- Lower shell of a battery survey boat, 200 a year. Datum in mm: centre line x 0, stern y 0, keel plane z 0.
- Floats 58 kg upright without ballast, drawing at most 200.
- Deck: bonded at z 190, y 3 to 1,197. Half-widths: 238 at y 102, 372 at y 187 to 378, 235 at y 585 to 845, 156 at y 1,088, corners rounded. Pins of 3 at y 8 and 1,191.
- Two 81 mm jet ducts: axes x ±168, z 44. M4 screws go up through a level face at z 95, at x ±147 and ±189, y 50, 174 and 271. Bed pins of 4 at x -157.5 and 178.5, y 50 and 271.
- Instrument well at y 560: 243 spigot inside; flush cover 270 x 4 outside, eight M4 on a 258 circle.
- Sounder at y 775: stem 44, flush flange 4 thick, 64 across at its seat and 68 at the keel plane.
- M16 drain in the stern, z 36.
- Sun, salt water, grounding.

Floating 58 kg upright without ballast asks for width, while the ducts need open water round them. So a middle hull, 368 mm at its widest, and two side hulls stand under a broad upper body. Up to z 95 the middle hull displaces about 25 litres and each side hull about 1, so the upper body carries more than half of the 58 kg, and its width keeps the laden boat upright. Between the hulls the roof at z 95 forms the ducts' tunnels.

The shell is ASA, which stands sun, vacuum-formed to a 2.5 mm wall. One male tool suits 200 a year. Every side leans by at least 5.5 degrees so that the shell leaves the tool. The bilges are rounded to 18 mm and the chines to 9 mm, as sharp edges would thin the sheet.

The rim turns out into a flange that gives the deck a bonding face. Recesses 4 mm deep let the well's cover and the sounder lie flush. Their sides slope, so they form with the rest. Trimming and drilling follow, which places the holes more closely than forming could.

CAD program (build123d, mm):

```python
"""Hull."""

import functools
import math
from build123d import *

WALL = 2.5
SHEER = 190  # the joint of hull and deck
PLAN = [(233, 3, 24), (238, 102, 45), (372, 187, 55), (372, 378, 140), (234, 585, 240), (236, 845, 380), (156, 1088, 210), (0, 1225, 85)]
FLANGE = 17
ROOF = 95  # roof of the two tunnels, and the spray rail ahead of them
TOPSIDE_RUN = [9, 12, 16, 18, 18, 12, 22, 40]
KEEL = [(114, 46, 32), (114, 270, 200), (184, 440, 240), (184, 790, 330), (122, 1015, 160), (0, 1120, 50)]  # middle hull
KEEL_RUN = [10, 12, 17, 17, 66, 135]
BILGE_R, CHINE_R, ROOT_R = 18, 9, 5
SPONSON = [(230, 169, 24), (319, 225, 36), (319, 361, 90), (230, 500, 27)]  # side hulls
SPONSON_RUN = [8, 8, 10, 22]
SPONSON_Z, SPONSON_R = 36, 10
SHELF = ROOF + WALL
PIN_IN_FLANGE, PIN_GRIP, FLANGE_PIN_Y = (3, 5), 0.1, (8, 1191)  # two pins set the deck on the hull
STUD_HOLE = 16.5
DRAIN_Z = 36
WELL_Y = 560
RECESS, RECESS_RUN = 4, 10
WELL_D = 270
WELL_SCREW_R = 129
WELL_SPIGOT = 243
SOUNDER_Y = 775
SOUNDER_D = 64
SOUNDER_HOLE = 45
POD_X = 168
POD_Y = 124
FOOT_SCREW_X, FOOT_SCREW_Z, INTAKE_SCREW_Z = 21, (74, -50), -147
BED_PIN = (4, 8)
BED_PIN_X = 10.5
UP = (Align.CENTER, Align.CENTER, Align.MIN)
FLIP = Rot(180, 0, 0)
CUT = Mode.SUBTRACT


def both(half):
    """A whole outline from its starboard corners, stern to bow."""
    return half + [(-x, y, r) for x, y, r in half[::-1] if x]


def sides(half, values):
    """A value for every side of such an outline, from those of the stern, the starboard sides and the bow."""
    return values + (values[:0:-1] if half[-1][0] == 0 else values[-2:0:-1])


def inset(corners, by, least=3):
    """The corners with each side moved inward."""
    by = by if isinstance(by, list) else [by] * len(corners)
    out = []
    for k, (x, y, r) in enumerate(corners):
        before, after = corners[k - 1], corners[(k + 1) % len(corners)]
        u, v = Vector(x - before[0], y - before[1]).normalized(), Vector(after[0] - x, after[1] - y).normalized()
        a, b, turn = by[k], by[(k + 1) % len(corners)], u.cross(v).Z
        p = Vector(x, y) + (v * a - u * b) / turn
        out.append((p.X, p.Y, max(r - math.copysign(1, turn) * (a + b) / 2, least)))
    return out


def outline(corners, z=0):
    """The face within rounded corners."""
    with BuildLine() as line:
        FilletPolyline([(x, y, z) for x, y, r in corners], radius=[r for x, y, r in corners], close=True)
    face = Face(Wire(line.edges()))
    return face if face.normal_at().Z > 0 else -face


def tier(corners, root, top, runs, wall=0, least=16):
    """A body from an outline at its root to its top, each side leaning in by its run; with wall, the room inside it."""
    runs = runs if isinstance(runs, list) else [runs] * len(corners)
    rise = abs(top - root)
    moves = [wall * (math.hypot(run, rise) - run) / rise for run in runs]
    ends = (corners, root), (inset(corners, runs, least), top)
    return Solid.make_loft([outline(inset(c, moves), z - math.copysign(wall, top - root)).outer_wire() for c, z in ends], ruled=True)


def rounded_tier(corners, root, top, runs, radius, wall, least=16):
    with BuildPart() as p:
        add(tier(corners, root, top, runs, wall, least))
        fillet(level(p, top - math.copysign(wall, top - root)), radius - wall)
    return p.part


def pad(y, z, d, high, run, wall):
    """A low round pad on the centre line; with wall, the room inside it."""
    move = wall * math.tan(math.atan2(high, run) / 2)
    return Pos(0, y, z - wall) * Solid.make_cone(d / 2 + run - move, d / 2 - move, high)


def level(part, z):
    """The edges that lie at one height."""
    return [e for e in part.edges() if all(abs((e @ t).Z - z) < 0.01 for t in (0, 0.5, 1))]


def roots(part, z):
    """The edges at which something rises from the large level face at z."""
    face = max((f for f in part.faces().filter_by(GeomType.PLANE) if abs(f.center().Z - z) < 0.01), key=lambda f: f.area)
    return [e for w in face.inner_wires() for e in w.edges()]


def place(origin, normal=(0, 0, 1), across=(1, 0, 0)):
    return Plane(origin, across, normal).location


def on_side(corners, side, along, root, top, run, z):
    """A place on a leaning side of a tier, its z pointing out and its x along the side."""
    a, b = Vector(corners[side - 1][:2]), Vector(corners[side][:2])
    way = (b - a).normalized()
    out = Vector(way.Y, -way.X)
    origin = a + (b - a) * along - out * (run * (z - root) / (top - root)) + Vector(0, 0, z)
    return place(origin, out * abs(top - root) + Vector(0, 0, math.copysign(run, top - root)), way)


def ring(radius, angles, z=0):
    return [Pos(radius * math.cos(math.radians(a)), radius * math.sin(math.radians(a)), z) for a in angles]


def each(outer, inner):
    """Every inner place within every outer one."""
    return [a * b for a in outer for b in (inner if isinstance(inner, list) else [inner])]


def lifted(places, z):
    return each(places, Pos(0, 0, z))


def drills(holes):
    """The cylinders that make holes (place, diameter) through a shell."""
    return [at * Solid.make_cylinder(d / 2, WALL + 4, Plane.XY.offset(-WALL - 2)) for at, d in holes]


SIDES = (-1, 1)  # port, starboard
HULL_SHEER = inset(both(PLAN), FLANGE, 22)
FLANGE_PINS = [Pos(0, y, SHEER) for y in FLANGE_PIN_Y]
DRAIN = on_side(both(KEEL), 0, 0.5, ROOF, 0, KEEL_RUN[0], DRAIN_Z)
SOUNDER = Pos(0, SOUNDER_Y, RECESS) * FLIP
WELL = Pos(0, WELL_Y, 0)
WELL_SCREWS = ring(WELL_SCREW_R, [45 * (k + 0.5) for k in range(8)])
BED_RIBS = [POD_Y - z for z in (*FOOT_SCREW_Z, INTAKE_SCREW_Z)]
POD_SCREWS = [Pos(s * POD_X + i * FOOT_SCREW_X, y, ROOF) * FLIP for y in BED_RIBS for s in SIDES for i in SIDES]
BED_PIN_HOLES = [Pos(BED_PIN_X, y) * FLIP for y in BED_RIBS[::2]]
BEDS = [Pos(s * POD_X, 0, SHELF) for s in SIDES]
HULL_HOLES = ([(at, 4.5) for at in POD_SCREWS + each([WELL * Pos(0, 0, RECESS) * FLIP], WELL_SCREWS)] + [(DRAIN, STUD_HOLE)]
              + [(at, BED_PIN[0] + 0.2) for at in lifted(each(BEDS, BED_PIN_HOLES), WALL)] + [(at, PIN_IN_FLANGE[0] - PIN_GRIP) for at in each(FLANGE_PINS, FLIP * Pos(0, 0, WALL))])
HULL_OPENINGS = [(WELL * Pos(0, 0, RECESS) * FLIP, WELL_SPIGOT + 0.4), (SOUNDER, SOUNDER_HOLE)]


@functools.cache
def hull_body(wall=0):
    """The three hulls under a slab at the flange; with wall, the room inside them."""
    with BuildPart() as p:
        add(rounded_tier(HULL_SHEER, SHEER - WALL, ROOF, sides(PLAN, TOPSIDE_RUN), CHINE_R, wall, 20))
        add(rounded_tier(both(KEEL), ROOF, 0, sides(KEEL, KEEL_RUN), BILGE_R, wall, 30))
        sponson = rounded_tier(SPONSON, ROOF, SPONSON_Z, SPONSON_RUN, SPONSON_R, wall, 12)
        add([sponson, sponson.mirror(Plane.YZ)])
        fillet(roots(p, ROOF + wall), ROOT_R + wall)
        with Locations((0, 600, SHEER - WALL + wall)):
            Box(800, 1250, 20, align=UP)
        fillet(roots(p, SHEER - WALL + wall), ROOT_R + wall)
        add([pad(WELL_Y, 0, WELL_D + 2, RECESS, RECESS_RUN, -wall), pad(SOUNDER_Y, 0, SOUNDER_D + 2, RECESS, RECESS_RUN, -wall)], mode=CUT)  # flush seats
    return p.part


with BuildPart() as p:
    add(hull_body())
    extrude(outline(both(PLAN), -1), SHEER + 1, mode=Mode.INTERSECT)
    add([hull_body(WALL), *drills(HULL_HOLES + HULL_OPENINGS)], mode=CUT)

result = p.part
```
